- A scrubber trails a wide squeegee bar on a narrow steel arm. This part pushes loose objects outwards before they lodge in front of the bar. One on each side, 400 a year.
- Datum: the arm's pivot, on the machine's middle plane and 133 mm above the floor.
- The arm's flat steel side lies 109 mm out. It is free for fixing from 25 to 70 mm behind the pivot.
- 358 mm out, the bar's front face is 252 mm behind the pivot. Stay at least 15 mm ahead of it, since the bar rocks by 2°.
- A support wheel occupies 140 to 160 mm out, from 215 mm behind the pivot.
- It rises with the arm by 28°.
- Light knocks, 30 N at the tip. A harder blow may bend it.
- Wet, with detergent.

A guard that only has to nudge things aside can be a plain rod. I bend it from 8 mm bright S235 bar, weld it to the arm and coat both together.

It has a single bend of 54° on a 16 mm radius. The short leg lies along the arm's side and leaves about 25 mm of straight rod for the weld. The long leg, 308 mm to the bend's corner, runs outwards, back and down. Its tip stands a little over 20 mm ahead of the bar, and the rod passes well in front of the support wheel.

With one bend the rod lies in one plane, so the same piece turned over fits the other side.

At 30 N the root sees 30 × 308 / 50 = 185 MPa, under the 235 MPa yield. Above about 38 N it bends, and is cheap to straighten or replace.

The model, in build123d:

```python
"""Fender rod, drawn flat: the origin is the middle of the short leg's front end, x runs along that leg, and the long leg bends towards +y. FENDER has the corners as fitted."""

import math
from build123d import *

def polar(start, length, angle):
    return start[0] + length * math.cos(math.radians(angle)), start[1] + length * math.sin(math.radians(angle))


HEAVY = 6
TOWER_HALF = 100
PIVOT_GAP = 3  # a bush's flange and 1.1 of side play
LINK_Y = TOWER_HALF + PIVOT_GAP
FENDER_D, FENDER_R = 8, 16
FENDER_Y = LINK_Y + HEAVY + FENDER_D / 2
FENDER = [(28, FENDER_Y, -7), (60, FENDER_Y, -14), (225, 358, -103)]  # from the arm's pivot


def bent_path(corners, radius):
    """The centre line of a rod, tube or hose that is bent at each corner."""
    points, edges = [Vector(c) for c in corners], []
    at = points[0]
    for a, b, c in zip(points, points[1:], points[2:]):
        u, v = (b - a).normalized(), (c - b).normalized()
        reach = radius * math.tan(math.radians(u.get_angle(v)) / 2)
        edges += [Edge.make_line(at, b - u * reach), Edge.make_tangent_arc(b - u * reach, u, at := b + v * reach)]
    return Wire(edges + [Edge.make_line(at, points[-1])])


FENDER_LEGS = [Vector(b) - Vector(a) for a, b in zip(FENDER, FENDER[1:])]
FENDER_KNEE = (FENDER_LEGS[0].length, 0)
FENDER_CORNERS = [(0, 0), FENDER_KNEE, polar(FENDER_KNEE, FENDER_LEGS[1].length, FENDER_LEGS[0].get_angle(FENDER_LEGS[1]))]

with BuildPart() as rod:
    with BuildSketch(Plane.YZ):
        Circle(FENDER_D / 2)
    sweep(path=bent_path(FENDER_CORNERS, FENDER_R))

result = rod.part
```
